Four M2 screws clamp this cover under a small servo, which must then stand flat with nothing proud of its underside. The case takes knocks and carries off motor heat.

Heights are from the servo's underside, in mm. The body's lower face is at z=2.5, outline 40.6x20 R1.5, and its cavity is 38.7x18.1 with the corners cut 5.8 and the cuts' ends rounded R3, to clear the screws, which stand on 35.4x16 with heads 3.5 across and 1.4 high. The cover must locate in that cavity. A 0.5 cord ring seals there, in a rebate in the body's wall 0.355 deep and 0.8 high.

Inside, the motor's live brush cap, 9.2 across at x=-9.85, comes down to z=1, with 0.9 wires beside it; a 0.1 film will insulate it. The lead's rubber grommet has a 7.8 wide flange against the end wall, from z=3.15 up. The cover should fit either way round. The bay ends at z=-1.9. Yearly need: 4,000.

Screw heads and brush cap compete for 2.5 mm of height. I mill the cover from 6061-T6 aluminium, like any thin plate that must stay flat and pass heat: underside and outline first, then lip and tray.

A foot 30.6 mm long and 1.5 mm high stands between the screw heads. The heads bear on a 1 mm rim and end 0.1 mm above the foot's face, so the servo stands on the foot.

The tray is cut to a 0.7 mm floor. With the film on it, 0.2 mm stays free under the brush cap.

A lip 1.5 mm high and 0.675 mm thick enters the cavity with 0.025 mm of play a side. It locates the cover and backs the cord, which it squeezes to 0.38 mm. Over a 7.8 mm width at both ends the lip is lowered to z = 3.3, where it presses the grommet's flange by 0.15 mm, whichever way the cover goes on.

The model, in build123d:

```python
"""Bottom cover."""

import math
from build123d import *

CASE_L, CASE_W, CASE_R = 40.6, 20, 1.5
Z_RIM = 1.5
Z_LOWER_SEAM = 2.5
FOOT_L, FOOT_R, FOOT_CHAMFER = 30.6, 1, 0.3
SCREW_PITCH = (35.4, 16)
CASE_SCREW_HOLE = 2.2
LEAD_IN = 0.3
CAVITY_L = 38.7
CAVITY_W = 18.1
CAVITY_CUT = 5.8
CAVITY_R = 3
LIP_H, LIP_T, LIP_PLAY = 1.5, 0.7, 0.025
REBATE_H = 0.8
TRAY_L = 29.4
TRAY_W = 14.4
TRAY_R = 3.5
Z_TRAY = 0.7
INNER_FLANGE_W = 7.8
UP = (0, 0, 1)


def corners(pitch):
    return [(i * pitch[0] / 2, j * pitch[1] / 2) for i in (-1, 1) for j in (-1, 1)]


def levels(origin):
    """Sketch planes by product height, for a piece whose own origin lies at that height."""
    return lambda z: Plane.XY.offset(z - origin)


def top_rim(part):
    return part.faces().sort_by(Axis.Z)[-1].outer_wire().edges()


def cavity_outline(grow=0):
    """The eight-sided room between the corner screws."""
    with BuildSketch() as outline:
        Rectangle(CAVITY_L + 2 * grow, CAVITY_W + 2 * grow)
        chamfer(outline.vertices(), CAVITY_CUT + grow * (2 - math.sqrt(2)))
        fillet(outline.vertices(), CAVITY_R + grow)
    return outline.sketch


level = levels(0)
with BuildPart() as cover:
    with BuildSketch():
        RectangleRounded(FOOT_L, CASE_W, FOOT_R)
    extrude(amount=Z_RIM)
    chamfer(cover.edges().group_by(Axis.Z)[0], FOOT_CHAMFER)
    with BuildSketch(level(Z_RIM)):
        RectangleRounded(CASE_L, CASE_W, CASE_R)
    extrude(amount=Z_LOWER_SEAM - Z_RIM)

    # Locating lip, lowered for the grommet at both ends, so that the cover fits either way round
    extrude(level(Z_LOWER_SEAM) * cavity_outline(-LIP_PLAY), LIP_H, dir=UP)
    chamfer(top_rim(cover), LEAD_IN)
    extrude(level(Z_LOWER_SEAM) * cavity_outline(-LIP_T), LIP_H, dir=UP, mode=Mode.SUBTRACT)
    with BuildSketch(level(Z_LOWER_SEAM + REBATE_H)):
        Rectangle(CASE_L, INNER_FLANGE_W)
    extrude(amount=LIP_H, mode=Mode.SUBTRACT)

    # Tray for the motor's brush cap and the wires
    with BuildSketch(level(Z_TRAY)):
        RectangleRounded(TRAY_L, TRAY_W, TRAY_R)
    extrude(amount=Z_LOWER_SEAM - Z_TRAY, mode=Mode.SUBTRACT)
    with Locations(*corners(SCREW_PITCH)):
        Hole(CASE_SCREW_HOLE / 2)

result = cover.part
```
